- Joins the upright servo mount of a robot's knee to the flat top of its ankle fork. Both robot and pupils treat it roughly.
- Datum: the fork's top face, midway between its two M3 holes, which lie 8.25 mm to the front and rear.
- Screws into the fork: M3, countersunk at 90 degrees, with small 4 mm heads.
- Knee mount: an upright plate whose front face is 16.5 mm ahead of the datum, with M3 holes 13.75 and 30.25 mm up. The mount's lower end is 2.25 mm above the fork.
- Worst load: 12.3 N downward, acting up to 59 mm behind the datum when the robot rocks on its heel.
- 400 a year.

All of the robot's weight goes round this corner, so the thickness comes first. With the load at the heel, the front screw's section sees 12.3 N x 67.5 mm = 0.83 N m. The strip is 21.5 mm wide, less 4.3 for the countersink. At 1.2 mm that gives 201 MPa, just below the yield of stainless 304 at about 205; at 1 mm it would be 290. There is little left for a hard stumble.

One laser-cut strip with one bend is enough. The short leg is 1.2 mm thick under a mount that ends 2.25 mm up, so about 1 mm stays free. Its two holes are countersunk, so the screws centre themselves in the strip. The upright carries four 3.2 mm holes on a 16.5 mm circle, of which the knee mount uses the upper and lower. Both ends are rounded to the strip's width.

CAD program (build123d, mm):

```python
"""Shin angle. The short leg lies on the shin's U bracket, the upright on the knee holder."""

from build123d import *

T = 1  # only the default of channel(); this strip is ANGLE_T thick
M3_CLEAR = 3.2
COUNTERSINK = 4.3
PATTERN = 16.5  # circle of the four-hole pattern that all brackets and horns share
HALF = PATTERN / 2
STRIP = 21.5  # width of the U bracket and the shin angle
SERVO_LIFT = 16.5  # servo's axis above the plate's outer face
ANGLE_UP = 22  # underside to the middle of the upright's pattern
ANGLE_T = 1.2  # this one strip carries the whole robot's pitching moment
ANGLE_FRONT, ANGLE_REAR = SERVO_LIFT + ANGLE_T, 14


def span(x0, x1, y0, y1, mode=Mode.PRIVATE):
    """A rectangle between two x and two y."""
    return Pos((x0 + x1) / 2, (y0 + y1) / 2) * Rectangle(abs(x1 - x0), abs(y1 - y0), mode=mode)


def channel(a, b, high, t=T):
    """Section of sheet that lies on y = 0 from a to b, with both ends bent up to that height."""
    with BuildSketch() as section:
        with Locations(((a + b) / 2, 0)):
            RectangleRounded(b - a, 2 * high, 2 * t, align=(Align.CENTER, Align.MIN))
        with Locations(((a + b) / 2, t)):
            RectangleRounded(b - a - 2 * t, 2 * high, t, align=(Align.CENTER, Align.MIN), mode=Mode.SUBTRACT)
        add(span(a, b, 0, high), mode=Mode.INTERSECT)
    return section.sketch


with BuildPart() as angle:
    with BuildSketch(Plane.YZ):
        add(channel(-ANGLE_FRONT, 2 * ANGLE_FRONT, ANGLE_UP + STRIP / 2, ANGLE_T))
    extrude(amount=STRIP / 2, both=True)
    with BuildSketch():
        with Locations((0, -ANGLE_FRONT)):
            SlotOverall(2 * (ANGLE_FRONT + ANGLE_REAR), STRIP, rotation=90)
    extrude(amount=2 * ANGLE_UP, mode=Mode.INTERSECT)
    with BuildSketch(Plane.XZ):
        SlotCenterToCenter(2 * ANGLE_UP, STRIP, rotation=90)
        with Locations((0, ANGLE_UP)), PolarLocations(HALF, 4):
            Circle(M3_CLEAR / 2, mode=Mode.SUBTRACT)
    extrude(amount=2 * ANGLE_FRONT, both=True, mode=Mode.INTERSECT)
    with Locations((0, 0, ANGLE_T)), GridLocations(0, PATTERN, 1, 2):
        CounterSinkHole(M3_CLEAR / 2, COUNTERSINK / 2, ANGLE_T, 90)

result = angle.part
```
